This part closes the underside of a robot arm's pedestal and secures the leads inside. Datum: bench plane z = 0, on the pedestal's axis; angles from the front.

- Room: a round recess 70 mm across and 24 mm high, open at the bench.
- Into it reaches a motor 57 mm across, its rear face at z = 5. Four M3 threads on a 38.5 mm circle at 15°, 105°, 195° and 285° start 2 mm inside that face and are 7.5 mm deep.
- A flat cable, 4.5 x 2.2 mm on edge, passes at 210°, and three stacked wires, 6 mm high and up to 2.1 mm thick, at 275°. Both are centred at radius 31.5, z = 11.5. Fixed pads 8 mm wide lie over them at z = 13.6 and 14.5.
- A tug on either must not reach its plug.
- The motor's plug at 240° (back at radius 31.3, z = 7.7 to 12) must not work loose.
- Nothing may touch the bench. Dry room; 200 a year.

One piece can close the recess, clamp both leads and back the plug, because its screws pull it upward against the motor. I print it in PETG on its flat underside, so everything else stands up from a 3 mm plate.

The plate is 69.6 mm across, 0.2 mm free all round, and starts 0.5 mm above the bench. A raised ring, 1.5 mm high, meets the motor around the four screws, so tightening doesn't bend the plate. The heads are countersunk.

Two forks rise beside the motor, 5.4 mm deep radially, which fits between its case and the recess wall. Their slots are 1.8 mm wide and squeeze the 2.2 mm cable and the two 2.1 mm wires, which take a tug for the thinner third. They end 0.2 mm below the pads, which close them from above: the cable's 4.5 mm height gets 4.2 mm.

At 240° a post stands 0.3 mm behind the plug and reaches its full height, so the plug can't back out of its socket.

The model, in build123d:

```python
"""Base lid."""

import math
from types import SimpleNamespace
from build123d import *

FIT = 0.2                                # gap all round the plate, and between each fork and its pad
CLEAR = {2: 2.4, 2.5: 2.9, 3: 3.4, 4: 4.5, 5: 5.5}
SUNK_HEAD = 2.24                         # ISO 10642: head over thread diameter
ROOF_SLEEVE = (4, 9)
SLEEVE_FLANGE_T = 1
GRIP_W = 4.2
REAR_PCD = 38.5
BOARD_T = 1.2
BOARD_Z = 8.2
BELL_T = 1.5
PLANET_BUSH_WALL = 1
KEY_D = 2.5
KEY_LENGTH = 5
OUTPUT_GRIP = 0.025
SOCKET_TOP = BOARD_Z - BOARD_T


def ring(radius, count, start=0):
    return [polar(radius, start + 360 * k / count) for k in range(count)]


def polar(radius, angle, about=(0, 0)):
    return about[0] + radius * math.cos(math.radians(angle)), about[1] + radius * math.sin(math.radians(angle))


def module_sizes(**given):
    m = SimpleNamespace(**given)
    m.r, m.front = m.d / 2, m.length - 1
    m.case_bore = m.d - 3.5
    m.motor_bore = m.case_bore - 0.3
    m.head_d = m.bearing_bore + 2
    m.gear_z1 = m.front - 1 - m.bearing_w
    m.gear_z0 = m.gear_z1 - m.gear_w
    m.spigot_z = m.gear_z0 - m.bearing_w
    m.carrier_z = m.spigot_z - 1
    m.bell_z = m.carrier_z - 0.5 - BELL_T
    m.post_z = m.bell_z - 1.2
    m.radial_z = (m.spigot_z + m.seam) / 2
    m.radial_angles = [360 / m.radial_screws * (k + 0.5) for k in range(m.radial_screws)]
    m.gear_bore = m.bearing_d - OUTPUT_GRIP
    m.keys, m.key_z = ring((m.gear_bore + KEY_D) / 2 - m.key_depth, 2), m.gear_z0 + KEY_LENGTH + 0.3
    m.annulus = m.sun + 2 * m.planet
    m.ratio = 1 + m.annulus / m.sun
    m.planet_bore = m.pin_d + 2 * PLANET_BUSH_WALL
    m.pins = ring((m.sun + m.planet) * m.module / 2, 3)
    m.posts = ring(m.post_circle / 2, 3, 60)
    m.output_holes = ring(m.output_pcd / 2, 6, 30)
    m.dowels = [polar(m.output_pcd / 2, a) for a in (60, -60)]
    m.front_holes = ring(m.front_pcd / 2, m.front_count, m.front_start)
    return m


LARGE = module_sizes(name="Large", d=57, length=51, seam=41, bearing_bore=35, bearing_d=44, bearing_w=5, gear_w=7, module=0.3, sun=15, planet=60,
                     pin_d=4, pin_length=16, shank_d=3.5, key_depth=0.6, post_circle=27, post_d=6, output_pcd=27, front_pcd=50, front_count=6, front_start=0,
                     radial_screws=6, stator_d=46, rotor_d=52, slots=24, poles=28, plug_x=31.3, rated=5, peak=14, rpm=315)
PEDESTAL_H = 60
PEDESTAL_TOP = ROOF_SLEEVE[0] + SLEEVE_FLANGE_T
CABLE_ROOM_D = 70
J1_Z, J1_PLUG_ANGLE = PEDESTAL_H - PEDESTAL_TOP - LARGE.front, 240  # the plug lies aside, so that no cable pulls along it
J1_REAR_HOLES = ring(REAR_PCD / 2, 4, J1_PLUG_ANGLE + 45)
LID_Z, LID_T = 0.5, 3
LEAD_R = 31.5
LEAD_Z = 11.5
LEAD_FORK, LEAD_GRIP, LOOP_FORK_ANGLE, LEAD_FORK_ANGLE = (5.4, 8), 1.8, 210, 275
LEAD_FORKS = [(LOOP_FORK_ANGLE, GRIP_W), (LEAD_FORK_ANGLE, 6)]  # the lid's screws draw each against a pad in the pedestal, and clamp base loop and supply leads
ADD = Mode.ADD
CUT = Mode.SUBTRACT
ON_BASE = (Align.CENTER, Align.CENTER, Align.MIN)


def rods(points, d, z0, z1, mode=ADD, plane=Plane.XY):
    with Locations(*[plane.location * Pos(x, y, min(z0, z1)) for x, y in points]):
        Cylinder(d / 2, abs(z1 - z0), align=ON_BASE, mode=mode)


def bores(points, d, z0, z1, plane=Plane.XY):
    rods(points, d, z0, z1, CUT, plane)


def cones(points, d0, z0, d1, z1, mode=CUT, plane=Plane.XY):
    (z0, d0), (z1, d1) = sorted([(z0, d0), (z1, d1)])
    with Locations(*[plane.location * Pos(x, y, z0) for x, y in points]):
        Cone(d0 / 2, d1 / 2, z1 - z0, align=ON_BASE, mode=mode)


def block(xs, ys, zs, mode=ADD, plane=Plane.XY):
    with Locations(plane.location * Pos(sum(xs) / 2, sum(ys) / 2, sum(zs) / 2)):
        Box(*(abs(b - a) for a, b in (xs, ys, zs)), mode=mode)


def countersunk(points, size, face, far, plane=Plane.XY):
    way = math.copysign(1, far - face)
    bores(points, CLEAR[size], face, far, plane)
    cones(points, SUNK_HEAD * size, face, CLEAR[size], face + way * (SUNK_HEAD * size - CLEAR[size]) / 2, plane=plane)


def outline(*points, corner=0):
    area = sum(a[0] * b[1] - b[0] * a[1] for a, b in zip(points, points[1:] + points[:1]))
    with BuildSketch() as sketch:
        Polygon(*(points if area > 0 else points[::-1]), align=None)
        if corner:
            fillet(sketch.vertices(), corner)
    return sketch.sketch


def contour(profile):
    """The closed (r, z) contour of a turned piece from its outside and inside; a third number breaks that corner."""
    corners, points = [*profile[0], *profile[1][::-1]], []
    for k, (r, z, *edge) in enumerate(corners):
        for other in (corners[k - 1], corners[(k + 1) % len(corners)]) if edge else ():
            share = edge[0] / math.dist((r, z), other[:2])
            points.append((r + (other[0] - r) * share, z + (other[1] - z) * share))
        points += [] if edge else [(r, z)]
    return points


def turned(outside, inside=None):
    inside = inside or [(0, outside[0][1]), (0, outside[-1][1])]
    revolve(outline(*contour((outside, inside))).moved(Plane.XZ.location), Axis.Z)


floor, outer, across = LID_Z + LID_T - 1, LEAD_R + LEAD_FORK[0] / 2, (-LEAD_FORK[1] / 2, LEAD_FORK[1] / 2)
with BuildPart() as part:
    turned([(CABLE_ROOM_D / 2 - FIT, LID_Z, 0.4), (CABLE_ROOM_D / 2 - FIT, LID_Z + LID_T, 0.6), (24, LID_Z + LID_T), (24, J1_Z)],
           [(0, LID_Z), (0, LID_Z + LID_T), (14.5, LID_Z + LID_T), (14.5, J1_Z)])
    countersunk(J1_REAR_HOLES, 3, LID_Z, J1_Z)
    for angle, height in LEAD_FORKS:
        outward, top = Plane.XY.rotated((0, 0, angle)), LEAD_Z + height / 2 - FIT
        block((outer - LEAD_FORK[0], outer), across, (floor, top), ADD, outward)
        block((LEAD_R - LEAD_GRIP / 2, LEAD_R + LEAD_GRIP / 2), (-LEAD_FORK[1], LEAD_FORK[1]), (LEAD_Z - height / 2, top), CUT, outward)
    # A post behind J1's plug keeps it in its socket.
    block((LARGE.plug_x + 0.3, outer), across, (floor, J1_Z + SOCKET_TOP), ADD, Plane.XY.rotated((0, 0, J1_PLUG_ANGLE)))

result = part.part
```
